Wanted: the head of a turtle robot, which turns 90° each way and carries an ultrasonic ranger. Datum: the pan axis, 12 mm above the neck's top; x forward, z up.

- The pan servo hangs inside. Its case spans x = -22 to 7 and reaches z = 30.5.
- At x = 11 and -26, spacers of 7 mm stand on its flange up to z = 35. Bolts of 3.5 x 50.8 mm come down through them into nuts at z = 3.6 to 8.
- Ranger: board 45.7 x 21.3 mm, centred at z = 14.5, with its front at x = 20.2. Two 16 mm cans, 25 mm apart, reach x = 32.2 and must look out freely. The board has holes 40.6 mm apart near its lower edge.
- A bristle crest with a root of 25.6 x 5 mm stands on top.
- Servo, spacers and ranger go in from below.
- Swing radius: 50 mm at most.
- Push on the cans: 10 N.
- One a year.

A thin dome with seats inside would need a costly mould, or a print full of supports. Nylon powder carries the shape while it is built, so I sinter it in PA12 with a 2 mm wall, open below.

The back is rounded and the front is flat for the ranger. The farthest point is 44 mm from the pan axis. The cans look out through 16.8 mm holes with a lead-in behind. Two ledges stop the board's ends from behind the face. The push on the cans drives the board backward, off those ledges, so a cable tie on each side holds its lower edge, through a 4.8 mm hole in the face and round the rim. The ties alone don't meet the push: they grip at z = 6.4 and it comes at z = 14.5, so 10 N x 8.1 mm = 81 N mm tips the board's top back until it meets the front spacer, 20.2 - 1.6 - 14.5 = 4.1 mm behind the 1.6 mm board. So I glue a block of hard plastic to the board's back at y = 0, from z = 15 to 25, 7 mm wide and 4 mm thick with its glue. It meets that spacer after 4.1 - 4 = 0.1 mm. Its upper edge then takes 81 / (25 - 6.4) = 4.4 N of the push, and the ties take the other 5.6 N. The block is no part of the head, where it would bar the board's way forward to the ledges. The ranger goes in with its block on, before the front bolt and spacer.

Two bosses run from raised, flat bolt seats down to z = 35, where they meet the spacers. So the bolts clamp servo, spacers and head in one stack and don't pull the dome in. The seats are at z = 51 and 47, where the bolts still reach through their nuts. A shallow slot with a 3 mm floor takes the crest.

The model, in CadQuery:

```python
"""Head. Its origin is on the pan axis in the rim's plane."""

from math import cos, radians, sin
import cadquery as cq

LEFT, RIGHT = 1, -1
SIDES = (LEFT, RIGHT)
LEAD_IN = 0.5
BOLT_HOLE = 4.8
EQUATOR = 3
NECK_TOP = 126
PLATE_T = 1.5
SLEEVE_L = 3.5
ARM_HUB = 6.5
ARM_Z = NECK_TOP + PLATE_T + SLEEVE_L
PAN_L = 29
PAN_FRONT = 7
PAN_SPLINE_L = 3
PAN_SHAFT = 5
PAN_FLANGE_AT = 6.5
PAN_FLANGE_T = 2
PAN_HOLES = 37
PAN_Z = ARM_Z + ARM_HUB - PAN_SPLINE_L + PAN_SHAFT
PAN_MID = PAN_FRONT - PAN_L / 2
HEAD_Z, HEAD_WALL, HEAD_FACE, HEAD_BROW = NECK_TOP + 12, 2, 29, 3.5
HEAD_CENTRE, HEAD_BACK, HEAD_HALF, HEAD_H = -8, 36, 33, 55
HEAD_ROWS = [(4, 32.8, 54), (17, 32, 50), (HEAD_FACE, 30.5, 43)]
HEAD_PADS = [(PAN_MID + PAN_HOLES / 2, 51), (PAN_MID - PAN_HOLES / 2, 47)]
PAD_D = 10
POST_L = 25
POST_Z = PAN_Z + PAN_FLANGE_AT + PAN_FLANGE_T - HEAD_Z
RANGER_W = 45.7
RANGER_Z = 14.5
RANGER_HOLES = (40.6, 16.2)
CAN_D, CAN_L, CAN_Y, CAN_PROUD, CAN_PLAY = 16, 12, 12.5, 3.2, 0.4
RANGER_X = HEAD_FACE + CAN_PROUD - CAN_L
TIE_HOLE = 4.8
TIE_Y, TIE_Z = RANGER_HOLES[0] / 2, RANGER_Z - RANGER_HOLES[1] / 2
CREST_ROOT = 24
CREST_T = 5
CREST_Z = 50
BIG = 200


def dome_rows(centre, length, half, height, front, wall=0):
    """Rows of a cap whose back is an ellipsoid; with a wall, those of the room inside it."""
    back = [(centre - (length - wall) * cos(radians(a)), (half - wall) * sin(radians(a)), (height - wall) * sin(radians(a))) for a in (1.5, 12, 24, 38, 54, 71, 90)]
    return back + [(x, w - wall, h - wall) for x, w, h in front]


def dome(rows):
    """A smooth body through upright ellipses, its equator just under z = 0."""
    wires = [
        cq.Workplane(cq.Plane((x, 0, -EQUATOR), (0, 0, -1), (1, 0, 0))).ellipse(height, half).val()
        for x, half, height in rows
    ]
    return cq.Workplane(obj=cq.Solid.makeLoft(wires))


room = dome(dome_rows(HEAD_CENTRE, HEAD_BACK, HEAD_HALF, HEAD_H, HEAD_ROWS, HEAD_WALL)).intersect(
    cq.Workplane("YZ", origin=(HEAD_FACE - HEAD_WALL, 0, 0)).rect(BIG, BIG).extrude(-BIG)
)
for side in SIDES:  # two ledges seat the ranger; a block glued to its back bears on the front spacer
    room = room.cut(
        cq.Workplane(origin=(RANGER_X, side * (HEAD_HALF + RANGER_W / 2 - 0.8), 0))
        .box(HEAD_FACE, 2 * HEAD_HALF, 2 * HEAD_H, centered=(False, True, True))
    )
room = room.intersect(  # a floor under the crest
    cq.Workplane(origin=(0, 0, CREST_Z - HEAD_WALL - 1)).rect(BIG, BIG).extrude(-BIG)
)

head = (
    dome(dome_rows(HEAD_CENTRE, HEAD_BACK, HEAD_HALF, HEAD_H, HEAD_ROWS))
    .intersect(cq.Workplane().rect(BIG, BIG).extrude(BIG))
    .faces(">X").edges(">Z").fillet(HEAD_BROW)
    .cut(room)
)
for x, seat in HEAD_PADS:  # two pads for the bolts that carry the servo
    pad = cq.Workplane(origin=(x, 0, seat))
    head = (
        head.union(pad.circle(PAD_D / 2).extrude(-(seat - POST_Z - POST_L)))
        .cut(cq.Workplane(origin=(x, 0, seat)).circle(PAD_D / 2 - 1).extrude(PAD_D))
        .cut(cq.Workplane(origin=(x, 0, seat)).circle(BOLT_HOLE / 2).extrude(-seat))
    )
head = head.cut(
    cq.Workplane(origin=(PAN_MID, 0, CREST_Z))
    .box(CREST_ROOT + 2, CREST_T + 0.4, 10, centered=(True, True, False))
)
head = head.cut(
    cq.Workplane("YZ", origin=(HEAD_FACE, 0, 0))
    .pushPoints([(CAN_Y, RANGER_Z), (-CAN_Y, RANGER_Z)])
    .circle(CAN_D / 2 + CAN_PLAY)
    .extrude(-HEAD_WALL)
)
head = head.cut(
    cq.Workplane("YZ", origin=(HEAD_FACE, 0, 0))
    .pushPoints([(TIE_Y + 1, TIE_Z - 0.5), (-TIE_Y - 1, TIE_Z - 0.5)])
    .circle(TIE_HOLE / 2)
    .extrude(-HEAD_WALL)
)
for side in SIDES:
    lead_in = cq.Solid.makeCone(
        CAN_D / 2 + CAN_PLAY + LEAD_IN,
        CAN_D / 2 + CAN_PLAY,
        LEAD_IN,
        cq.Vector(HEAD_FACE - HEAD_WALL, side * CAN_Y, RANGER_Z),
        cq.Vector(1, 0, 0),
    )
    head = head.cut(cq.Workplane(obj=lead_in))

result = head
```
